Needed: 50 a year of the section that overhangs the glass in a drinks machine and carries the screen unit (under 1 kg). Datum: x = 0 middle, y = 0 front of the pillars below, z = 0 underside (mm).

- Lower body beneath: M3 threads at (±112, 18) and (±112, 106); conical pegs, 6 across, at (±113, 28).
- Outlet cartridge, inserted from below at (0, -30): 44 wide, from 11.5 before that point to 25 behind it, its rear corners cut by 17 at 45 degrees. M3 screws from below at (±33, -30).
- Two lamp lenses at (±60, -17): 20 across below, widening at 45 degrees to 26.
- Leads rise at (±94, 44); their largest plug is 30 x 16 x 7.
- Screen unit on top, z = 96: M3 holes at (±112, 44) and (±112, 80), peg seats at (±113, 62). Its front edge can let drips in; behind that edge its floor is open between x = ±100, back to y = 62.
- Hoses enter from the open rear, y = 111, and fill the inside up to z = 79.
- 60 °C in transport.

The outlet lies 30 mm before the pillars, so the housing grows a brow: its front is at y = -47 and 152 wide, and the cheeks run back to the full 240. I print it in PETG standing on that front. The cheeks then lean about 43 degrees and need no support.

Openings in the floor lie on their side in the printer, which sets their shapes. The cable ways are octagons 28 across, enough for the plug end-on, and the outlet's hole keeps the cartridge's 45 degree rear. Collars 3 mm high round both keep stray drips on the floor from running down. A 2 mm ridge on the brow's roof stops what creeps under the screen's front edge.

Behind y = 10 the top is open, for hoses and leads. Ledges inside the side walls carry the screen unit's brass inserts, and begin with a 45 degree lead. Floor and walls are 3 mm; the lens seats are cones that centre the lens.

The model, in build123d:

```python
"""Head. The brow and the room behind it, in which the hoses turn down into the outlet."""

import math
from build123d import *

WIDTH = 240
HALF = WIDTH / 2
WALL = 3
INNER = HALF - WALL
PLAY = 0.3  # between prints that slide into each other
SPLIT = 111  # front sections meet rear sections, so that each fits the bed
FOOT_H = 5
PLINTH_H, BODY_H, HEAD_H = 36, 201, 96
DECK = FOOT_H + PLINTH_H
ROOF = DECK + BODY_H
TOP = ROOF + HEAD_H
BROW_FRONT, BROW_HALF, BROW_T, BROW_BACK = -47, 76, 4, 10
BROW_BEVEL, BROW_DROP = 3.5, 6  # width and height of the bevels on the cheeks
POST, LEDGE_H = 10, 12  # posts and ledges that take the inserts
POST_X = INNER - POST / 2
PEG_D, PEG_H = 6, 1.6  # conical pegs locate each section on the one below
CABLE_WAY_X, CABLE_WAY_Y, CABLE_WAY_D = 94, 44, 28  # through the head's floor
CABLE_WAYS = [(s * CABLE_WAY_X, CABLE_WAY_Y) for s in (-1, 1)]
POD_GAP_X = 100
CLEAR_D = 3.4
SCREW_TRAVEL, PEG_TRAVEL = 0.6, 0.4  # screws and pegs that span a whole print lie in slots, this much longer than wide
INSERT_D, INSERT_L = 4, 5  # M3 heat-set inserts
GLASS_Y = -17
LAMP_X = 60
LENS_D = 20
LENS_LAND = 0.8
OUTLET_Y = -30
EAR_X = 33
OUTLET_HALF, OUTLET_FRONT, OUTLET_SHOULDER, OUTLET_TAIL = 22, -11.5, 8, 25
UP = (Align.CENTER, Align.CENTER, Align.MIN)
DOWN = (Align.CENTER, Align.CENTER, Align.MAX)


def facing_up(x, y, z):
    return Pos(x, y, z)


def facing_down(x, y, z):
    return Location((x, y, z), (180, 0, 0))


def both_sides(facing, x, spots):
    return [facing(s * x, y, z) for s in (-1, 1) for y, z in spots]


def within(piece_at, places):
    return [piece_at.inverse() * p for p in places]


PLINTH_AT, BODY_AT, HEAD_AT, POD_AT = (Pos(0, 0, z) for z in (FOOT_H, DECK, ROOF, TOP))
LENSES_AT = [Pos(s * LAMP_X, GLASS_Y, ROOF) for s in (-1, 1)]
FRONT_POST, REAR_POST = 18, SPLIT - POST / 2
HEAD_FIX = both_sides(facing_up, POST_X, [(FRONT_POST, ROOF)])
COMB_FIX = both_sides(facing_up, POST_X, [(REAR_POST, ROOF)])
POD_FIX = both_sides(facing_up, POST_X, [(44, TOP), (80, TOP)])
OUTLET_FIX = both_sides(facing_down, EAR_X, [(OUTLET_Y, ROOF)])
TRAY_PEGS, HEAD_PEGS = (both_sides(facing_up, POST_X + 1, [(FRONT_POST + POST, z)]) for z in (DECK, ROOF))
POD_PEGS = both_sides(facing_up, POST_X + 1, [(62, TOP)])


def block(x0, x1, y0, y1, z0, z1, mode=Mode.ADD):
    with Locations(((x0 + x1) / 2, (y0 + y1) / 2, min(z0, z1))):
        Box(abs(x1 - x0), abs(y1 - y0), abs(z1 - z0), align=UP, mode=mode)


def bore(places, d, depth):
    with Locations(*places):
        Cylinder(d / 2, depth, align=DOWN, mode=Mode.SUBTRACT)


def insert_holes(places):
    bore(places, INSERT_D, INSERT_L + 1.5)


def slots(places, d, depth, travel=SCREW_TRAVEL, taper=0):
    """Each points to the middle of the pattern, so two prints that have shrunk unequally still go together."""
    middle = sum((p.position for p in places), Vector()) / len(places)
    for place in places:
        with BuildSketch(Plane(place.position, x_dir=middle - place.position, z_dir=place.z_axis.direction)) as slot:
            SlotCenterToCenter(travel, d)
        extrude(slot.sketch, depth, taper=taper, mode=Mode.SUBTRACT)


def screw_slots(places, thickness):
    slots(places, CLEAR_D, thickness)


def octagons(spots, across, z):
    """For openings that lie on their side in the printer."""
    with BuildSketch(Plane.XY.offset(z)) as shapes:
        with Locations(*spots):
            RegularPolygon(across / 2, 8, major_radius=False, rotation=22.5)
    return shapes.sketch


def pegs(places):
    with Locations(*places):
        Cone(PEG_D / 2, PEG_D / 2 - PEG_H, PEG_H, align=UP)


def peg_holes(places):
    slots(places, PEG_D + 0.4, PEG_H + 0.2, PEG_TRAVEL, taper=45)


def symmetric(half, plane=Plane.XY, radius=0):
    """An outline from its right half, listed front to rear."""
    with BuildSketch(plane) as outline:
        Polygon(*half, *[(-x, y) for x, y in reversed(half)], align=None)
        if radius:
            fillet(outline.vertices(), radius)
    return outline.sketch


def ledges(y0, y1, lead_from):
    """Ledges inside the top of the head's side walls, with a 45 degree lead for printing."""
    with BuildSketch(Plane.XY.offset(HEAD_H - LEDGE_H)) as plan:
        Polygon((INNER, lead_from), (INNER - POST, y0), (INNER - POST, y1), (INNER, y1), align=None)
        mirror(about=Plane.YZ)
    return plan.sketch


def outlet_outline(play, plane):
    """Its rear runs out at 45 degrees, so that its hole in the head prints without support."""
    mitre = play * math.tan(math.radians(22.5))
    tip = OUTLET_HALF + OUTLET_SHOULDER - OUTLET_TAIL
    return symmetric([(OUTLET_HALF + play, OUTLET_FRONT - play), (OUTLET_HALF + play, OUTLET_SHOULDER + mitre), (tip + mitre, OUTLET_TAIL + play)], plane, 3)


cheek = Vector(HALF - BROW_HALF, -BROW_FRONT).normalized()
mitre = WALL * math.tan(math.radians(22.5))
with BuildPart() as head:
    extrude(symmetric([(BROW_HALF, BROW_FRONT), (HALF, 0), (HALF, SPLIT)]), HEAD_H)
    for s in (-1, 1):  # bevels on the cheeks
        across = Plane((s * BROW_HALF, BROW_FRONT, HEAD_H), x_dir=(cheek.Y, -s * cheek.X, 0), z_dir=(-s * cheek.X, -cheek.Y, 0))
        with BuildSketch(across):
            Polygon((-s * 2 * BROW_BEVEL, BROW_DROP), (s * BROW_BEVEL, BROW_DROP), (s * BROW_BEVEL, -2 * BROW_DROP), align=None)
        extrude(amount=HALF, both=True, mode=Mode.SUBTRACT)
    room = [(BROW_HALF - mitre, BROW_FRONT + WALL), (INNER, mitre), (INNER, SPLIT)]
    extrude(symmetric(room, Plane.XY.offset(WALL)), HEAD_H - WALL - BROW_T, mode=Mode.SUBTRACT)
    block(-INNER, INNER, BROW_BACK, SPLIT, WALL, HEAD_H, Mode.SUBTRACT)
    # ledges for the screen unit; outlet, lamp seats and cable ways
    extrude(ledges(34, 90, 34 - POST), LEDGE_H, dir=(0, 0, 1))
    with Locations(*[(s * EAR_X, OUTLET_Y, WALL) for s in (-1, 1)]):
        Cone(9.5, 4.5, 5, align=UP)
    extrude(octagons(CABLE_WAYS, CABLE_WAY_D + 9, WALL), WALL, taper=45)  # collars keep drips out
    loft([outlet_outline(PLAY + 1 + WALL - z, Plane((0, OUTLET_Y, WALL + z))) for z in (0, WALL)], ruled=True)
    with BuildSketch(Plane.YZ):  # and so does a ridge behind the screen unit's front edge
        with Locations((BROW_BACK, HEAD_H)):
            Polygon((0, 0), (0, 2), (-1, 2), (-3, 0), align=None)
    extrude(amount=POD_GAP_X - 1, both=True)
    extrude(octagons(CABLE_WAYS, CABLE_WAY_D, 0), POST, mode=Mode.SUBTRACT)
    extrude(outlet_outline(PLAY, Plane((0, OUTLET_Y, 0))), POST, mode=Mode.SUBTRACT)
    with Locations(*within(HEAD_AT, LENSES_AT)):
        Cone(LENS_D / 2, LENS_D / 2 + WALL, WALL, align=UP, mode=Mode.SUBTRACT)
        Cylinder(LENS_D / 2 + LENS_LAND, WALL, align=UP, mode=Mode.SUBTRACT)
    screw_slots(within(HEAD_AT, HEAD_FIX + COMB_FIX), WALL)
    insert_holes(within(HEAD_AT, POD_FIX + OUTLET_FIX))
    peg_holes(within(HEAD_AT, HEAD_PEGS))
    pegs(within(HEAD_AT, POD_PEGS))

result = head.part
```
